A 912 mm ball screw is held axially at its motor end. Its other end needs a support that carries it radially but lets it grow by about 0.2 mm as it warms. The screw's journal carries a pressed-on 6002 bearing (15 × 32 × 9 mm), with its axis 24 mm above an aluminium bed that offers two M5 threads, 23 mm to each side of the axis. The bearing's inner face lies against the screw's shoulder. The two threads lie 10 mm beyond that shoulder, and an end plate stands 30 mm beyond it. A carriage passes 67 mm above the bed. The load is small: half the screw's 2.3 kg and whatever misalignment adds. Yearly quantity: 12.

The bearing is fixed on the screw, so the freedom has to be in the housing. The 32 mm seat is 10 mm deep for a 9 mm bearing: the outer ring can slide 1 mm toward the seat's floor, five times the expected growth.

Behind the seat a 27 mm hole runs through. It clears the turning inner ring and leaves a shoulder 2.5 mm wide that only the outer ring could touch.

The block is milled from 6061-T6, 60 × 20 × 45 mm. Its thickness leaves 10 mm to the end plate. The M5 screws pass down through the full height on either side of the bearing, with about 4 mm of metal between hole and seat. Their heads are sunk, and the top stays 22 mm below the carriage. Under the bearing 8 mm remains, ample for this load.

The part in build123d (millimetres):

```python
"""Y tail block.

It stands on the bed at z = 0; the screw's shoulder lies at y = 10 and the end plate at y = -20.
Y_AXIS_Z and Y_PLATE_TOP count from 32 mm below the bed's top.
"""

from functools import cache
from build123d import *

CLEAR = {3: 3.4, 4: 4.5, 5: 5.5, 6: 6.6, 8: 9, 10: 11}
SINK = {3: (6.5, 3.4), 4: (8, 4.4), 5: (10, 5.4), 6: (11, 6.4), 8: (15, 8.6), 10: (18, 10.6)}
LEAD_IN = 0.5
ENDS = {16: (12, 28, 8, 10), 20: (15, 32, 9, 12)}
FLOAT = 0.5
Y_SOLE_T = 12
Y_BED_T = 20
Y_BED_Z = Y_SOLE_T + Y_BED_T
Y_PLATE_TOP = 77
Y_AXIS_Z = 56
Y_TAIL_W = 60
Y_TAIL_T = 20
Y_TAIL_HOLES = 46
Y_SHOULDER_D = 27
UP = Rot(0, 0, 0)
BACK = Rot(-90, 0, 0)


def pm(half, middle=0):
    return middle - half, middle + half


def spots(way, xs=0, ys=0, zs=0):
    """A grid of places whose z axes point out of the face."""
    xs, ys, zs = (v if isinstance(v, (list, tuple)) else [v] for v in (xs, ys, zs))
    return [Pos(x, y, z) * way for x in xs for y in ys for z in zs]


def on(frames, places, lift=0):
    """The places of a pattern on each frame, lifted along their own axes."""
    frames = frames if isinstance(frames, list) else [frames]
    return [frame * place * Pos(0, 0, lift) for frame in frames for place in places]


def block(x, y, z, mode=Mode.ADD):
    with Locations((sum(x) / 2, sum(y) / 2, sum(z) / 2)):
        Box(abs(x[1] - x[0]), abs(y[1] - y[0]), abs(z[1] - z[0]), mode=mode)


def drill(places, d, depth):
    with Locations(*places):
        Hole(d / 2, depth)


def counterbore(places, m, depth):
    with Locations(*places):
        CounterBoreHole(CLEAR[m] / 2, SINK[m][0] / 2, SINK[m][1], depth)


def seat(place, d, depth):
    """A bored seat with its lead-in."""
    with Locations(place):
        CounterSinkHole(d / 2, d / 2 + LEAD_IN, depth, 90)


Y_TAIL_SCREWS = spots(UP, pm(Y_TAIL_HOLES / 2))


@cache
def make_y_tail_block():
    _, outside, width, _ = ENDS[20]
    top = Y_PLATE_TOP - Y_BED_Z
    axis = Pos(0, Y_TAIL_T / 2, Y_AXIS_Z - Y_BED_Z) * BACK
    with BuildPart() as tail:
        block(pm(Y_TAIL_W / 2), pm(Y_TAIL_T / 2), (0, top))
        seat(axis, outside, width + 2 * FLOAT)
        drill([axis], Y_SHOULDER_D, Y_TAIL_T)
        counterbore(on(Pos(0, 0, top), Y_TAIL_SCREWS), 5, top)
    return tail.part


result = make_y_tail_block()
```
